This part carries the moving pieces of a breaker lock on three M6 bosses. Datum: boss tops are height 0; x runs right, y rearwards, in mm.

- Bosses: (37, 247.5), (37, 257.5), (62, 89).
- Two cross shafts, y = 16 and 278, height 6.5: 5.8 journals from x = 0 to 3.8, then 6 mm hexagon to x = 86.
- A 6 mm rod at y = 300, height 6.5, needs a bearing near x = 80.
- A 2.5 mm blade at x = 28.3 folds forwards on the rear shaft, reaching 49 ahead of it at floor level. Raised, its 4 × 8 cross pin pushes up at y = 263.5, height 0, with 480 N.
- 2.5 mm levers at x = 53 hang 21.5 below each shaft and swing 30° each way.
- A plate hangs at x = 62, y = 12 to 27, entering from the front.
- A rocker on the rod lands at height 15 on the right, and rests at y = 310, height 11.

Dry cabinet, earthed through the screws; 1,500 a year.

The 480 N from the blade's pin sets the layout: the floor must be solid on both sides of the blade's slot and screwed down close by. Two of the bosses lie 11 and 18 mm from the pin. They are only 10 mm apart, though, and M6 heads are 10 to 10.5 mm across, so two screws have no room side by side. Only the nearer one, at (37, 257.5), gets a screw hole: an M6 screw of class 8.8 bears over 10 kN, so it holds the 480 N alone. On the other boss the floor just rests.

I use 2.5 mm S235, laser-cut and bent into a channel 81 mm wide, then zinc-plated so that the screws earth it. For 1,500 a year a press die isn't worth its cost.

The blade and levers get slots 3.2 mm wide, which guide their 2.5 mm sheet. The hanging plate gets an 8 mm slot, open at the front.

The shafts run so low that three of their four holes fall within a bend. Slits free a tongue around each, and the holes are drilled in line after bending: 6 mm for the journals, 7.2 mm to let the hexagon's 6.9 mm corners turn.

At the rear the right wall runs on past the floor to y = 310. It carries the rod, and its top edge and nose are the rocker's two stops.

The model, in FreeCAD:

```python
"""Tray."""

import FreeCAD as App
import Part
from FreeCAD import Vector
from math import cos, radians, sin, sqrt, tan

SHEET = 2.5
BEND = 2 * SHEET
CORNER, RELIEF, SLOT = 5, 3, 3.2  # corner chamfer, bend relief, slot that guides a sheet
PLAY = 0.2
BORE = 6
FIXING = 6.6
TRAY_W = 81
TRAY_L = 294
TRAY_H = 15
FRONT_Y, REAR_Y, ROD_Y, SHAFT_H = 16, 278, 300, 6.5
WALL_END, EAR_Y, WAIST_X = 203.5, 260, 3.5
BROW_Y, NOSE_Y = 302, 310  # the nose's tip is the rocker's back stop
WALL_CREST = [(33, TRAY_H), (44.5, 22), (191.5, 22), (WALL_END, TRAY_H)]
TONGUE, WINDOW = 16, 3.5  # a slit frees a tongue under each shaft hole; three lie within a bend and may curve with it
HEX_BEARING = 7.2
ROD_HOLE = 6.2
BLADE_X = 28.3
LEVER_X = 53
SWING = 60
SLOT_BEHIND = 12  # from a shaft to the rear end of its lever's slot
FLOOR_SLOTS = [(62, 8, 0, 82), (LEVER_X, SLOT, 3, FRONT_Y + SLOT_BEHIND), (LEVER_X, SLOT, 261, REAR_Y + SLOT_BEHIND)]  # x, width, from, to
BEARINGS = [(x, y, d) for x, d in ((0, BORE), (TRAY_W, HEX_BEARING)) for y in (FRONT_Y, REAR_Y)] + [(TRAY_W, ROD_Y, ROD_HOLE)]
TRAY_HOLES = [(37, 257.5), (62, 89)]  # over two of the guide frame's bosses; the third, at (37, 247.5), has no room for a screw's head
BLADE_CURVE = [(-11, -3.8), (-27.3, 23), (-25.3, 52)]
HUB_R = 7.5
TILT = 36
WEB_H = 12
X, Y, Z = Vector(1, 0, 0), Vector(0, 1, 0), Vector(0, 0, 1)


def swung(point, angle):
    """A point (y, z) turned about the x axis."""
    c, s = cos(radians(angle)), sin(radians(angle))
    return point[0] * c - point[1] * s, point[0] * s + point[1] * c


BLADE_DOWN = Part.Circle(*[Vector(*swung(p, SWING), 0) for p in BLADE_CURVE])
BLADE_STOP = BLADE_DOWN.Center.x - sqrt(BLADE_DOWN.Radius**2 - (SHEET - SHAFT_H - BLADE_DOWN.Center.y) ** 2)
BLADE_SLOT = (BLADE_X, SLOT, REAR_Y + BLADE_STOP, REAR_Y + sqrt(HUB_R**2 - (SHAFT_H - SHEET) ** 2) + PLAY)
NOSE_H = SHAFT_H + (WEB_H - SHEET) / cos(radians(TILT)) - (NOSE_Y - ROD_Y) * tan(radians(TILT))


def bend(corner, run, leg_a, leg_b, t=SHEET):
    """A square bend: its sharp outside corner starts at corner and follows run; the legs point away from it."""
    centre = corner + (leg_a + leg_b) * (2 * t)
    middle = (leg_a + leg_b) * sqrt(0.5)
    outer = [centre - d * (2 * t) for d in (leg_a, middle, leg_b)]
    inner = [centre - d * t for d in (leg_b, middle, leg_a)]
    quarter = Part.Wire([
        Part.Arc(*outer).toShape(),
        Part.makeLine(outer[2], inner[0]),
        Part.Arc(*inner).toShape(),
        Part.makeLine(inner[2], outer[0]),
    ])
    return Part.Face(quarter).extrude(run)


def between(u0, u1, v0, v1):
    """A piece of the floor by its four sides."""
    return Part.makeBox(u1 - u0, v1 - v0, SHEET, Vector(u0, v0, 0))


def wall(x, points):
    """An upright sheet from x on, by its outline's points (y, z)."""
    outline = [Vector(x, y, z) for y, z in points]
    return Part.Face(Part.makePolygon(outline + outline[:1])).extrude(X * SHEET)


shafts, front = (FRONT_Y, REAR_Y), [(0, BEND), (0, TRAY_H - CORNER), (CORNER, TRAY_H)]

floor = between(BEND, TRAY_W - BEND, 0, TRAY_L).fuse(between(WAIST_X, BEND, WALL_END, EAR_Y)).removeSplitter()
openings = [between(TRAY_W - BEND - WINDOW, TRAY_W, REAR_Y, TRAY_L)]
for y in (WALL_END, EAR_Y - BEND):
    openings.append(between(0, BEND + SHEET / 2, y, y + BEND))
for x, width, y0, y1 in (BLADE_SLOT, *FLOOR_SLOTS):
    openings.append(between(x - width / 2, x + width / 2, y0, y1))
for x in (BEND, TRAY_W - BEND - WINDOW):
    for y in shafts:
        openings.append(between(x, x + WINDOW, y - TONGUE / 2 - RELIEF, y + TONGUE / 2 + RELIEF))
for x, y in TRAY_HOLES:
    openings.append(Part.makeCylinder(FIXING / 2, SHEET, Vector(x, y, 0)))
floor = floor.cut(openings)

tray = floor.fuse([
    wall(0, [*front, *WALL_CREST, (WALL_END, BEND)]),
    wall(0, [(EAR_Y, BEND), (EAR_Y, TRAY_H), (TRAY_L - CORNER, TRAY_H), (TRAY_L, TRAY_H - CORNER), (TRAY_L, BEND)]),
    wall(TRAY_W - SHEET, [*front, (BROW_Y, TRAY_H), (NOSE_Y, NOSE_H), (NOSE_Y, CORNER), (NOSE_Y - CORNER, 0),
                          (REAR_Y - TONGUE / 2, 0), (REAR_Y - TONGUE / 2, BEND)]),
    bend(Vector(0, 0, 0), Y * WALL_END, X, Z),
    bend(Vector(0, EAR_Y, 0), Y * (TRAY_L - EAR_Y), X, Z),
    bend(Vector(TRAY_W, 0, 0), Y * (REAR_Y - TONGUE / 2), -X, Z),
]).removeSplitter()

cutters = []
for x in (0, TRAY_W):
    for y in shafts:
        for y0 in (y - TONGUE / 2 - RELIEF, y + TONGUE / 2):
            cutters.append(Part.makeBox(2 * BEND, RELIEF, 2 * BEND, Vector(x - BEND, y0, -BEND)))
for x, y, d in BEARINGS:
    cutters.append(Part.makeCylinder(d / 2, 2 * BEND, Vector(x - BEND, y, SHAFT_H), X))

result = tray.cut(cutters).removeSplitter()
Part.show(result)
```
